Two plastic rails carry a pair of robot fingers, and this part ties them to a swinging yoke.

Use the yoke's pivot axis as datum: x along it from the middle, z outward, y across. The yoke offers a flat face at z = 29 mm with two M3 holes at x = ±4, y = -3. The rails are 7.8 mm wide, run along x and lie against the plane y = 6.9, on its far side, centred at z = 37 and z = 64.8. Each has a stud at x = 0 for location, 4.8 mm across and 1.7 high, and M2 screws at x = ±5.5. More studs of that size at x = ±13 point the same way and must stay free.

The worst load comes from a fingertip at y = -139.5: 3.8 N along z, rising to 9.8 N for an instant when the drive stalls. It must not bend for good. Build quantity is 5 a year.

The two mating faces stand square to each other, so this is an angle with one bend, lasered from aluminium 5052-H32. The rails' free studs leave 21.2 mm between them, and I make it 20 mm wide.

The row of holes at the inner rail decides the thickness. A 5 mm pilot for the stud and two 2.2 mm screw holes leave 10.6 mm of metal. In 2.66 mm sheet that section is 12.5 mm3. At stall it sees 9.8 x 145 / 12.5 = 114 MPa, against a yield of 160. Sheet of 1.5 mm would see about 350 and stay bent.

The pilots have a 0.3 mm lead-in on the rails' side, so the studs locate the rails before any screw is in. The foot is 19 mm long, which gives the M3 nuts flat metal clear of the bend. All holes are drilled in a jig after bending, since they set the fingers' position. Two spare countersunk M2 holes sit between the rails.

CAD program (build123d, mm):

```python
"""Carrier mount. Angle from the yoke's web to both rails; their middle studs locate in it.

Origin on the yoke's pivot axis, in its middle; outward is -z here, where the brief counts it as +z.
"""

from build123d import *

PLATE_W = 7.8
CLEAR_M2, CLEAR_M3 = 2.2, 3.4                   # screw clearance holes
LEAD_IN = 0.3                                   # chamfer of seats and pilots
MICRO_MID = 5.1                                 # of the servos that the rails hold: case centre from the shaft
TAB_PITCH = 27.8
TAB_Z = 18.5
TAB_T = 2
HORN_TOP = 34.2
TAB_X = (MICRO_MID + TAB_PITCH / 2, MICRO_MID - TAB_PITCH / 2)  # far and near the shaft
SHEET = 1.52                                    # of the yoke; this part's is MOUNT_T. Each bend's inner radius is its sheet's thickness
YAW_DROP = 56
YAW_AHEAD = 2
RAIL_T, RAIL_SCREW = 4.8, 5.5
MOUNT_W, MOUNT_FOOT, MOUNT_R = 20, 19, 3
MOUNT_T = 2.66
MOUNT_PILOT, SPARE_SINK = 5, 3.6
FOOT_SCREW = (4, -3)
RAIL_BACK = HORN_TOP - TAB_Z - TAB_T - YAW_AHEAD
MOUNT_BACK = RAIL_BACK - RAIL_T
RAIL_Z = [x - YAW_DROP for x in TAB_X]          # inner and outer rail
MOUNT_END = RAIL_Z[1] - PLATE_W / 2 - 0.5
MOUNT_HOLES = [(s * RAIL_SCREW, z) for s in (-1, 1) for z in RAIL_Z]
MOUNT_SPARES = [(s * 3, 11 - YAW_DROP) for s in (-1, 1)]
YOKE_REACH = 29


def bent_section(*outside, t=SHEET):
    """The edge view of a sheet whose outer face runs through these points, with right-angled left turns."""
    with BuildSketch() as section:
        with BuildLine():
            FilletPolyline(*outside, radius=2 * t)
            offset(amount=t, side=Side.LEFT)
        make_face()
    return section.sketch


r, top = MOUNT_W / 2, -YOKE_REACH
with BuildPart() as mount:
    with BuildSketch(Plane.YZ):
        add(bent_section((MOUNT_BACK, MOUNT_END), (MOUNT_BACK, top), (MOUNT_BACK - MOUNT_FOOT, top), t=MOUNT_T))
    extrude(amount=r, both=True)
    fillet(mount.edges().filter_by(Axis.Y).group_by(Axis.Z)[0] + mount.edges().filter_by(Axis.Z).group_by(Axis.Y)[0], MOUNT_R)
    with BuildSketch(Plane.XZ.offset(-MOUNT_BACK)):
        with Locations(*MOUNT_HOLES):
            Circle(CLEAR_M2 / 2)
    extrude(amount=MOUNT_T, mode=Mode.SUBTRACT)
    with Locations(*[Plane((0, MOUNT_BACK, z), z_dir=(0, 1, 0)) for z in RAIL_Z]):
        CounterSinkHole(MOUNT_PILOT / 2, MOUNT_PILOT / 2 + LEAD_IN, MOUNT_T, 90)
    with Locations(*[Plane((x, MOUNT_BACK - MOUNT_T, z), z_dir=(0, -1, 0)) for x, z in MOUNT_SPARES]):
        CounterSinkHole(CLEAR_M2 / 2, SPARE_SINK / 2, MOUNT_T, 90)
    with BuildSketch(Plane.XY.offset(top)):
        with Locations(*[(s * FOOT_SCREW[0], FOOT_SCREW[1]) for s in (-1, 1)]):
            Circle(CLEAR_M3 / 2)
    extrude(amount=-MOUNT_T, mode=Mode.SUBTRACT)

result = mount.part
```
